A painting robot stands on a square column, and this part spreads its load onto a concrete floor.

- Column: 400 x 400 mm outside, upright on the part's top face. Its centre is the datum.
- Weight from above: 275 kg.
- Tipping moment when the arm brakes hard: 4,500 N m, in any direction.
- Floor: concrete, for M20 anchors. They must be reachable with the column in place.
- The column is closed at the top once the robot is bolted on; its inside must stay vented from below.
- Room from the datum: 550 mm to front and rear, 400 mm to the left, 300 mm to the right.
- Solvent paint booth, indoors.
- 100 a year.

The plate has to turn a tipping moment into anchor pulls the concrete can take, so I spread the anchors wide. It measures 980 x 600 mm, with 22 mm holes 440 mm to front and rear, 300 mm to the left and 140 mm to the right. All four lie clear of the column.

The worst case tips it over the left edge, 490 mm from the right-hand pair: 4,500 / (2 x 0.49) = 4.6 kN per anchor. That pull acts 240 mm outside the column's face. If only 300 mm of the plate's width works, 20 mm of thickness gives 4,600 x 240 / 20,000 = 55 MPa, which is easy for S235.

A fifth 22 mm hole in the middle vents the column. The two right-hand corners are cut off by 90 x 70 mm. A flat outline with plain holes suits laser cutting. The edges are broken, and the plate is painted after it is welded to the column.

CAD program (CadQuery, mm):

```python
"""Floor plate."""

import cadquery as cq

PLATE = 20
FLOOR_OUTLINE = [(-490, -350), (490, -350), (490, 180), (400, 250), (-400, 250), (-490, 180)]
CORNER_RADIUS = 10
ANCHORS = [(x, y) for x in (-440, 440) for y in (-300, 140)] + [(0, 0)]  # the middle one vents the column
ANCHOR_DIAMETER = 22

plate = (
    cq.Workplane("XY")
    .polyline(FLOOR_OUTLINE)
    .close()
    .extrude(PLATE)
    .edges("|Z")
    .fillet(CORNER_RADIUS)
    .faces(">Z")
    .workplane(origin=(0, 0, PLATE))
    .pushPoints(ANCHORS)
    .hole(ANCHOR_DIAMETER)
)

result = plate
```
